- Floor and lower side walls of a bench bead mill of 19.7 kg. It carries the shaking drive.
- Datum: housing centreline (x), front face (y), underside of the floor (z); mm.
- Four rubber drive mounts stand inside at x ±103, y 23 and 300. A foot with an M6 stud screws into each from below.
- Side rails: outer faces at x ±138.5, M5 threads at y 48 and 287, z 49.5. Tabs of the front panel cover the rails from z 60 to 68.
- End panels, 276 wide with 15 mm corners, close it at y 4 and 331. Their M4 threads are at x ±70, y 17 and 318.
- Belt and motor screws are reached from below: pulleys 68 across at (0, 55) and 44 across at (-53, 240), screws on a 44 mm square round the second, sliding 10 mm each way in y.
- The access cover's M4 screws: (-61, 80), (39, 108), (-95, 196), (5, 225).
- Two M6 carriage screws: x ±103, y 160.
- Wiped with detergent or 70% ethanol.
- 400 a year.

The shell is one piece of 1.5 mm DC01 steel, laser cut, bent into a U and powder coated. That needs no mould and no weld.

Each foot stands directly under a mount, with the floor pinched between them. The drive's weight so passes straight through the sheet and hardly bends it.

The side walls are 59.5 mm high and end 0.5 mm below the front panel's tabs. The bends are 16.5 mm inside, which clears the panels' 15 mm corners.

The belt opening is a round-ended slot, 82 mm wide and 284.5 mm long, laid along the line of the pulleys. It leaves 7 mm round the larger pulley, and the motor screws stay within it when the motor slides.

A thread cut in 1.5 mm of sheet would have only two turns of M4. The four cover screws therefore get 5.4 mm holes for pressed-in nuts. All other screws pass through clearance holes into their neighbours.

The part in OpenSCAD (millimetres):

```openscad
// Lower shell.

$fn = 96;

SIDES = [-1, 1];
CLEAR_M4 = 4.5;  // screw holes
CLEAR_M5 = 5.5;
CLEAR_M6 = 6.6;
CLINCH_M4 = 5.4;  // hole
WIDTH = 280;
DEPTH = 335;
CORNER = 18;
SHEET = 1.5;
FOOT_H = 22;
BOTTOM = FOOT_H;
FEET = [for (y = [23, 300], s = SIDES) [s * 103, y]];
FRAME_T = 4;
RAIL_Z = 86;
RAIL_GAP = 9;
SHELL_SCREW_Y = [48, DEPTH - 48];
SHELL_SCREW_RISE = 14.5;
FLANGE_HOLE = 13;
PANEL_SCREW_X = [-70, 70];
HATCH_W = 82;
HATCH_SCREW_OFF = 52;
TRANSIT = [for (s = SIDES) [s * 103, 160]];  // two M6 screws hold the drive down for carriage, and are taken out for use
SHAFT_Y = 55;
CENTRES = 192.5;
MOTOR_ANGLE = 16;
TENSION = 20;
EPS = 0.1;

module rounded_rectangle(width, height, r) {
    offset(r = r)
        square([width - 2 * r, height - 2 * r], center = true);
}

// A U of sheet with its outer face on z = 0 and its legs up, drilled for the rails.
module shell(height) {
    difference() {
        translate([0, DEPTH - FRAME_T, 0])
            rotate([90, 0, 0])
                linear_extrude(DEPTH - 2 * FRAME_T)
                    intersection() {
                        translate([0, height])
                            difference() {
                                rounded_rectangle(WIDTH, 2 * height, CORNER);
                                rounded_rectangle(WIDTH - 2 * SHEET, 2 * (height - SHEET), CORNER - SHEET);
                            }
                        translate([-WIDTH / 2, 0])
                            square([WIDTH, height]);
                    }
        for (y = SHELL_SCREW_Y)
            translate([0, y, height + RAIL_GAP / 2 - SHELL_SCREW_RISE])
                rotate([0, 90, 0])
                    cylinder(h = WIDTH + 2 * EPS, d = CLEAR_M5, center = true);
    }
}

FLOOR_SCREWS = [for (y = [FRAME_T + FLANGE_HOLE, DEPTH - FRAME_T - FLANGE_HOLE], x = PANEL_SCREW_X) [x, y]];
HATCH_L = CENTRES + TENSION / 2;
HATCH_ROWS = [HATCH_L / 5, HATCH_L * 4 / 5];
HATCH_SCREWS = [for (x = HATCH_ROWS, s = SIDES) [x, s * HATCH_SCREW_OFF]];  // along the belt line

// x runs from the shaft to the motor
module belt_line() {
    translate([0, SHAFT_Y])
        rotate(90 + MOTOR_ANGLE)
            children();
}

module hatch_outline() {
    hull()
        for (x = [0, HATCH_L])
            translate([x, 0])
                circle(d = HATCH_W, $fn = 192);
}

module holes(points, d) {
    for (p = points)
        translate(p)
            circle(d = d);
}

difference() {
    shell(RAIL_Z - RAIL_GAP / 2 - BOTTOM);
    translate([0, 0, -EPS])
        linear_extrude(SHEET + 2 * EPS) {
            belt_line() {
                hatch_outline();
                holes(HATCH_SCREWS, CLINCH_M4);
            }
            holes(concat(FEET, TRANSIT), CLEAR_M6);
            holes(FLOOR_SCREWS, CLEAR_M4);
        }
}
```
